We need the back half of an outdoor control box, IP55, 100 a year. From the centre of the front half: the steel plate behind has four holes for M5 screws on 150 × 140 mm. A circuit board, 150 × 100 mm, sits 12 mm right and 19 up, with M3 holes on 140 × 90 and two more behind its terminals, at 45 left and 25 right of the board's centre and 28 below it. Six M16 fittings leave below, at −80, −42, −10, 30, 60 and 86 mm. A 22 mm stop button sits on the left, with 42 mm behind its panel. The front half, 240 × 190 mm, is held by M4 screws on 192 × 138 over a foam seal, and someone may lean on it with 200 N.

So many pillars and ports in one shell would need a costly mould, so it is sintered in PA12, with 3 mm walls and 52 mm deep. The rim is thickened to 7 mm to give the foam a broad seat.

Four 14 mm posts for the front half's screws rise 2 mm above that rim. They stop the two halves there, so the screws can't crush the foam. All screws that are undone in service go into heat-set inserts. Those for the steel plate sit in blind holes from behind, so no water gets in.

The board rests on six pillars 14 mm above the back; the extra two bear the push on its terminals. Its lower edge leaves about 60 mm to the bottom wall for bending the cables. The ports are 16.4 mm holes there, and the stop button has a 22.5 mm hole. The top edge stands 7 mm higher than the front half. It is meant to shed rain, but it ends 2 mm behind the front half and doesn't cover the seam, so the foam alone keeps the water out there. To cover the seam, the edge must run on 10 mm further forward, 2 mm clear above the front half.

CAD program (FreeCAD, mm):

```python
"""Box base.

The origin lies on the back, behind the centre of the front half: 95 mm above the bottom edge,
and 3.5 mm below the middle of the back, which is 197 mm high with its raised top edge.
Seen from the front, x points right, y up and z toward the viewer.
"""

import FreeCAD as App
import Part
from FreeCAD import Vector

STAND_SCREWS = (150, 140)
BOX_W = 240
BOX_H = 190
BOX_R = 10
BOX_WALL = 3
BOX_RIM = 7
BASE_DEPTH = 52
DRIP = 7
GASKET_GAP = 2  # between stops: the closed-cell EPDM foam is squeezed by a third
LID_SCREWS = (BOX_W - 2 * 24, BOX_H - 2 * 26)
GLAND_X, GLAND_Z, GLAND_HOLE = (-80, -42, -10, 30, 60, 86), 28, 16.4  # M16 x 1.5, with lock nuts; the first is a vent
BOARD_AT = (12, 19, 14)
BOARD_SCREWS = (140, 90)
BOARD_PROPS = [(-45, -28), (25, -28)]  # two more screws behind the terminals
STOP_AT = (0, 28)


def grid(size, at=(0, 0)):
    return [(at[0] + i * size[0] / 2, at[1] + j * size[1] / 2) for i, j in ((1, 1), (-1, 1), (-1, -1), (1, -1))]


BOX_GLANDS = [Vector(x, -BOX_H / 2, GLAND_Z) for x in GLAND_X]
STOP_IN_BOX = Vector(-BOX_W / 2, *STOP_AT)


def rounded_box(width, height, radius, depth, y, z):
    box = Part.makeBox(width, height, depth, Vector(-width / 2, y - height / 2, z))
    corners = [e for e in box.Edges if e.BoundBox.ZLength > depth / 2]
    return box.makeFillet(radius, corners)


BOARD_HOLES = grid(BOARD_SCREWS) + BOARD_PROPS
LID_AT = BASE_DEPTH + GASKET_GAP
POST_D = 14

# the top edge stands 7 mm higher than the lid, but ends 2 mm behind it and doesn't cover the seam
piece = rounded_box(BOX_W, BOX_H + DRIP, BOX_R, BASE_DEPTH, DRIP / 2, 0)
piece = piece.makeFillet(2, [e for e in piece.Edges if abs(e.CenterOfMass.z) < 0.001])
piece = piece.cut(rounded_box(
    BOX_W - 2 * BOX_WALL, BOX_H + DRIP - 2 * BOX_WALL, BOX_R - BOX_WALL,
    BASE_DEPTH - BOX_WALL - 4, DRIP / 2, BOX_WALL))
piece = piece.cut(rounded_box(
    BOX_W - 2 * BOX_RIM, BOX_H - 2 * BOX_RIM, max(BOX_R - BOX_RIM, 3), 5, 0, BASE_DEPTH - 5))

board_points = [Vector(BOARD_AT[0] + x, BOARD_AT[1] + y, 0) for x, y in BOARD_HOLES]

posts = [Part.makeCylinder(POST_D / 2, LID_AT - 1, Vector(x, y, 1)) for x, y in grid(LID_SCREWS)]
posts += [Part.makeCylinder(4, BOARD_AT[2] - 1, p + Vector(0, 0, 1)) for p in board_points]
posts += [Part.makeCylinder(6.5, 11, Vector(x, y, 1)) for x, y in grid(STAND_SCREWS)]
piece = piece.multiFuse(posts).removeSplitter()

# heat-set inserts
holes = [Part.makeCylinder(2.5, 12, Vector(x, y, LID_AT - 12)) for x, y in grid(LID_SCREWS)]
# heat-set inserts
holes += [Part.makeCylinder(2, 8, p + Vector(0, 0, BOARD_AT[2] - 8)) for p in board_points]
# heat-set inserts, blind from the back
holes += [Part.makeCylinder(3, 9, Vector(x, y, 0)) for x, y in grid(STAND_SCREWS)]
holes += [Part.makeCylinder(GLAND_HOLE / 2, BOX_WALL + 1, p, Vector(0, 1, 0)) for p in BOX_GLANDS]
# IEC 60947-5-1, 22.5
holes.append(Part.makeCylinder(11.25, BOX_WALL + 1, STOP_IN_BOX, Vector(1, 0, 0)))
piece = piece.cut(holes)

result = piece
Part.show(result)
```
